We set the dose of a 2 to 20 µL pipette by moving the plunger's upper stop, and this part moves it. Heights are from the underside of a fixed brass nut, 6 mm high, threaded 7 x 0.5 mm; one turn is 1 µL.

A 4 mm hexagonal plunger rod turns the part and slides 13 mm through it. The stop is a threaded insert, 6 x 0.5 mm and 6 mm long, whose lower face stands at 44 mm when 20 µL is set; a key adjusts it from above. The lowest counter wheel, at 15 to 21.5 mm, has an 8.7 mm bore with flats 7.35 mm apart. A clamp ring grips an 8.5 mm round at 38.4 to 40.5 mm. A fixed lip at 51.75 mm must end the range at 21.5 µL, and the other end is at 1 µL.

The rod pushes up with 5 to 8 N, and 50 N·mm of accidental twist must reach the clamp. Vapour of water and ethanol is present. Quantity: 8,000 a year.

One part has to be thread, counter drive, clamping surface and stop holder, all on one axis, so it is turned. Stainless 303 cuts freely, stands the vapour and runs well in brass.

The threaded end is 17.5 mm long. After 9.5 mm of downward travel from 20 µL the barrel's shoulder meets the nut, and that ends the range at 1 µL. A relief 1.5 mm wide lets the thread run out before the shoulder. This is the thinnest section, 6.3 mm outside and 4.8 mm inside, and 50 N·mm stresses it to only 50 / 32.5 = 1.5 MPa.

The hexagon is just the lowest 10 mm of the bore. Above it the bore opens to 4.8 mm, wider than the hexagon's corners, so the broach runs clear.

Flats 7.2 mm apart and 16 mm long drive the counter. At the lowest setting the full round is still 0.5 mm above the wheel. The clamp always meets plain barrel, because the part is 53 mm long and its top stays 1 mm above the ring even at 1 µL.

The part in CadQuery (millimetres):

```python
"""Volume screw. Its origin is its lower end, 2 mm below the nut's underside when 20 µL is set.

CHAMBER_H (the nut's underside) and VOLUME_SCREW_Z (this origin at 20 µL) are heights from a level 21 mm below the nut.
"""

import math

import cadquery as cq

STROKE = 10
LEAST_STROKE = 0.5
DIAL_TRAVEL = STROKE - LEAST_STROKE
CHAMBER_H = 21
THREAD_D, BARREL_D, BARREL_AF, FLATS_L, VOLUME_SCREW_Z, VOLUME_SCREW_L = 7, 8.5, 7.2, 16, 19, 53
BUSH_L = 6
THREAD_L = CHAMBER_H + BUSH_L + DIAL_TRAVEL - VOLUME_SCREW_Z
RELIEF_D, RELIEF_W, DRIVE_L, DRIVE_PLAY, SCREW_BORE = 6.3, 1.5, 10, 0.1, 4.8
INSERT_D = 6
INSERT_ROOM = 10
ROD_AF = 4


def spun(*points):
    """Revolves an outline of (radius, z) about Z."""
    return cq.Workplane("XZ").polyline(points).close().revolve(360, (0, 0, 0), (0, 1, 0))


r, barrel, top = THREAD_D / 2, BARREL_D / 2, VOLUME_SCREW_L
body = spun((0, 0), (r - 0.4, 0), (r, 0.4), (r, THREAD_L - RELIEF_W), (RELIEF_D / 2, THREAD_L - RELIEF_W), (RELIEF_D / 2, THREAD_L),
            (barrel, THREAD_L), (barrel, top - 0.2), (barrel - 0.2, top), (0, top))
body = body.faces(">Z").workplane().cboreHole(SCREW_BORE, INSERT_D, INSERT_ROOM, depth=top - DRIVE_L)

drive = cq.Workplane("XY").polygon(6, (ROD_AF + DRIVE_PLAY) / math.cos(math.pi / 6)).extrude(DRIVE_L)
flats = (  # flats that drive the counter
    cq.Workplane("XY", origin=(0, 0, THREAD_L))
    .pushPoints([(0, BARREL_AF / 2 + 1), (0, -BARREL_AF / 2 - 1)])
    .box(BARREL_D, 2, FLATS_L, centered=(True, True, False))
)

result = body.cut(drive).cut(flats)
```
